Seal the flat lid of a metal electronics box to IP65.

- The box opening is 114 × 166 mm, with its corners cut at 45° by 14 mm to leave room for screw posts.
- Round the opening runs a rebate 4.5 mm wide and 2 mm deep, open toward the inside. Its outer outline is 123 × 175 mm. The bends at the ends of each corner cut have a radius of 10.5 mm at the opening and 15 mm at the rebate's outer wall.
- Four M4 screws, 114 × 166 mm apart, pull the 4 mm aluminium lid down onto the box's rim.
- The screws lie outside the rebate, so water may reach their threads but not pass the seal.
- Outdoor use: salt spray, splashed slurry, heat from the drives inside.
- The lid comes off for service and the seal should be cheap to replace.
- Quantity: 60 a year.

With four screws far apart, the lid can't press hard along its long sides. The seal must therefore be soft: closed-cell EPDM foam, which also takes no water in at its cut edges.

It is 3 mm thick in a 2 mm rebate. The lid closes metal to metal on the rim and squeezes a new ring by a third, however hard the screws are turned. Under the lid the foam slowly takes a set, sooner in the drives' heat, and an old ring is then squeezed less. So a new one goes in when the lid comes off for service.

The ring is 4 mm wide and follows the opening round the cut corners, so it passes inside all four screws. It keeps 0.2 mm from the rebate's outer wall and 0.3 mm back from the opening, and so drops in without stretching.

A laser cuts it in one piece from sheet. There is no joint to leak, and 60 a year don't have to pay for a cutting die.

The model, in FreeCAD:

```python
"""Electronics gasket."""

import math
import FreeCAD as App
import Part
from FreeCAD import Vector

BOX = (128, 180, 64)
BOX_WALL = 7
BOX_POST = 7
GASKET_T = 3
GASKET_W = 4


def corners(x, y):
    return [(-x, -y), (x, -y), (x, y), (-x, y)]


def box_room(size, grow=0):
    """The room in a box, which leaves a post in each corner."""
    x, y, post = size[0] / 2 - BOX_WALL + grow, size[1] / 2 - BOX_WALL + grow, 2 * BOX_POST + grow * (2 - math.sqrt(2))
    points = [Vector(sx * u, sy * v, 0) for sx, sy in corners(1, 1) for u, v in [(x, y - post), (x - post, y)][::sx * sy]]
    room = Part.Face(Part.makePolygon([*points, points[0]])).extrude(Vector(0, 0, GASKET_T))
    upright = [e for e in room.Edges if e.BoundBox.ZLength > GASKET_T / 2]
    return room.makeFillet(10.5 + grow, upright)


def box_gasket(size):
    """Closed-cell EPDM; it lies in the rebate, inside the screws, and the lid squeezes it by a third."""
    return box_room(size, GASKET_W + 0.3).cut(box_room(size, 0.3))


result = box_gasket(BOX)
Part.show(result)
```
